The wooden handle of a small hand crank must spin freely while the crank goes round. This piece joins the two.

- Crank arm: 6 mm thick, with a round eye 14 mm across and a reamed 8 mm hole.
- Handle: 46 mm long, bore 7.5 mm, 15 mm across at the arm end and 12 mm at the outer end. It must come off for replacement, and never by itself.
- Fingers should not rub on the arm.
- Load: 20 N across the handle, at worst at its outer end, reversing with every turn.
- Handled daily, indoors, in plain view.
- 120 a year.

A stepped pin does the whole job, turned from free-cutting steel bar and nickel-plated against sweat.

The inner end is 8.04 mm, a press fit through the full 6 mm of the arm, with a small chamfer to start it. Next comes a 13.5 mm ferrule, 10 mm long. It seats on the eye without overhanging it and keeps the fingers off the arm.

The handle runs on a 7 mm pin, with 0.5 mm of play in its bore so that swelling wood doesn't bind. The pin is 46.4 mm long, which leaves 0.4 mm endways. With 20 N at its end the root sees 20 x 46.4 = 928 N mm, or 28 MPa, which is low for this steel.

An M4 thread, 10 mm deep, takes a cap screw with a 12 mm head. The screw tightens on the pin's end and not on the wood, so the handle stays free. As it spins, the handle rubs on the screw's head and could undo it, so the thread is set with medium-strength thread-locking compound, which still gives way to a screwdriver when the handle has to be replaced.

CAD program (OpenSCAD, mm):

```openscad
// Grip spindle.

$fn = 96;

END_PLAY = 0.2;
PRESS = 0.04;  // interference of turned seats, at diameter 8
PITCH = 0.7;
POINT = 0.3;  // a drill's point, in diameters
BEVEL = 0.5;  // broken edges
CRANK_T = 6;
FERRULE_D = 13.5;
FERRULE_L = 10;
GRIP_PIN = 7;
GRIP_SEAT = 8;
GRIP_L = 46;

GRIP_END = FERRULE_L + GRIP_L + 2 * END_PLAY;
GRIP_TAP = 4;
TAP_DEPTH = 10;

core = GRIP_TAP - PITCH;
end = TAP_DEPTH + 2 * PITCH;
seat = GRIP_SEAT + PRESS;
eps = 0.01;

// tapped hole with its core drilling and drill point, down from the grip end
module tap() {
    translate([0, 0, GRIP_END])
        rotate_extrude()
            polygon([
                [0, eps],
                [GRIP_TAP / 2, eps],
                [GRIP_TAP / 2, -TAP_DEPTH],
                [core / 2, -TAP_DEPTH],
                [core / 2, -end],
                [0, -end - POINT * core],
            ]);
}

module spindle() {
    rotate_extrude()
        polygon([
            [0, -CRANK_T],
            [seat / 2 - BEVEL, -CRANK_T],
            [seat / 2, -CRANK_T + BEVEL],
            [seat / 2, 0],
            [FERRULE_D / 2, 0],
            [FERRULE_D / 2, FERRULE_L],
            [GRIP_PIN / 2, FERRULE_L],
            [GRIP_PIN / 2, GRIP_END],
            [0, GRIP_END],
        ]);
}

difference() {
    spindle();
    tap();
}
```
